The oil for a hydraulic ram is kept in a jacket around its 57 mm pressure cylinder. The jacket stands on the shoulder of an iron base and is clamped from above by a nut, 549 mm higher. Base and nut enter it with spigots 76.8 mm across, 22 and 20 mm long, each with an O-ring that measures 78 mm outside before fitting. At least 760 cm³ of oil must fit below the filling point, and a vent in the cylinder, 514 mm above the shoulder, must stay above the oil. There is hardly any pressure. The filler takes a push-in rubber plug for an 8 mm hole. Yearly number: 2,000.

With hardly any pressure, the wall only has to stand the clamping and knocks. An 80 x 1.5 tube in mild steel S235 gives the 77 mm bore that the spigots need.

Round the cylinder there are 2,105 mm² for oil. The lower spigot fills the first 22 mm, so 760 cm³ reaches 383 mm above the shoulder. The 8 mm filler hole sits at 406 mm. Up to its lower edge the jacket holds 800 cm³, and the vent is still over 100 mm higher.

Both ends are faced square, since they seat on the shoulder and under the nut. Inside, each end opens to 78 mm over a length of 1.5 mm, as wide as the loose O-ring, so the ring is squeezed in gradually and not cut. The tube is turned at its ends, drilled in a jig and powder coated with its working faces masked.

CAD program (FreeCAD, mm):

```python
"""Reservoir."""

import FreeCAD as App
import Part
from FreeCAD import Vector

BASE_TOP = 66
TANK_D, TANK_WALL, TANK_TOP, FILLER_Z, FILLER_D = 80, 1.5, 615, 472, 8
TANK_BORE = TANK_D - 2 * TANK_WALL


def turned(outline):
    """A body of revolution from (diameter, z) points."""
    points = [Vector(d / 2, 0, z) for d, z in outline]
    profile = Part.Face(Part.makePolygon(points + points[:1]))
    return profile.revolve(Vector(0, 0, 0), Vector(0, 0, 1), 360)


length = TANK_TOP - BASE_TOP
end = [(TANK_BORE, 1.5), (TANK_BORE + 1, 0), (TANK_D - 1, 0), (TANK_D, 0.5)]
filler = Part.makeCylinder(
    FILLER_D / 2, TANK_D, Vector(0, 0, FILLER_Z - BASE_TOP), Vector(-1, 0, 0)
)
tank = turned(end + [(d, length - z) for d, z in reversed(end)]).cut(filler)

result = tank
Part.show(result)
```
